The job is a shelf slung under a spraying drone that carries a 6 kg battery and, ahead of it, the manifold that the tank plugs into. With the rotor centre as origin, x right and y aft, the battery's foot is centred at y 174 and bears over 152 x 88 mm inside its chamfer. Two hangers bolt on from above with M4 at (±99,138) and (±99,210), a strut with M4 at (±25,3), and the manifold with M4 at (±30,40); the manifold reaches forward to y -34. A hard landing puts 400 N under the battery, spray drips on everything, and 4,000 are needed a year.

All faces lie at one height, so a flat T of 2.5 mm 6061-T6 does it, laser-cut and anodised.

The crossbar is 216 x 88 mm: wide enough for the hanger bolts, and no deeper than the battery's bearing face. The tongue is 80 mm wide and runs to y -38, so the manifold lies fully on it lengthwise. The strut holds it up 41 mm from its tip, so it isn't a long cantilever.

Two windows save mass and let drips through: 120 x 44 mm under the battery and 44 x 50 mm between battery and manifold. The first sets the stress. The pack's foot is stiff, so as the shelf sags it bears near its ends, 23 mm inside the bolts. That makes 200 N × 23 mm = 4.6 N m on the 44 mm of metal beside the window, or about 100 MPa against a yield near 276.

The part in build123d (millimetres):

```python
"""Battery floor. Carries the battery; its tongue carries the manifold."""

from build123d import *

CLEAR_M4 = 4.5
OUTLET_Y = 40
BATTERY_Y = 174
CRADLE_T = 2.5
CRADLE_L = 88
CRADLE_FLANGE = 108
CRADLE_TONGUE = (40, -38)
FLOOR_WINDOWS = [((120, 44, 8), 180), ((44, 50, 8), 92)]  # size, y
SOCKET_X = 99
SOCKET_SCREWS = 72
CRADLE_BOLTS = [(SOCKET_X, BATTERY_Y + side * SOCKET_SCREWS / 2) for side in (-1, 1)]
STRUT_FOOT_BOLT = (25, 3)
MANIFOLD_SCREW = (30, OUTLET_Y)


def both(points):
    """Points of the right side and their twins on the left."""
    return [(side * x, *rest) for x, *rest in points for side in (1, -1)]


def closed(half):
    """A symmetric outline from its right half."""
    return [*half, *((-x, *rest) for x, *rest in reversed(half))]


def outline(points, radius=0):
    """A flat face through points (x, y) or (x, y, corner radius)."""
    if sum(a[0] * b[1] - a[1] * b[0] for a, b in zip(points, [*points[1:], points[0]])) < 0:
        points = points[::-1]
    with BuildSketch() as flat:
        Polygon(*(p[:2] for p in points), align=None)
        for x, y, *own in points:
            if corner := own[0] if own else radius:
                fillet(flat.vertices().sort_by_distance((x, y, 0))[0], corner)
    return flat.sketch


front, rear = BATTERY_Y - CRADLE_L / 2, BATTERY_Y + CRADLE_L / 2
with BuildPart() as floor:
    with BuildSketch():
        add(outline(closed([(*CRADLE_TONGUE, 8), (CRADLE_TONGUE[0], front, 8), (CRADLE_FLANGE, front, 3), (CRADLE_FLANGE, rear, 3)])))
        with Locations(*both([MANIFOLD_SCREW, STRUT_FOOT_BOLT, *CRADLE_BOLTS])):
            Circle(CLEAR_M4 / 2, mode=Mode.SUBTRACT)
        for size, y in FLOOR_WINDOWS:
            with Locations((0, y)):
                RectangleRounded(*size, mode=Mode.SUBTRACT)
    extrude(amount=CRADLE_T)

result = floor.part
```
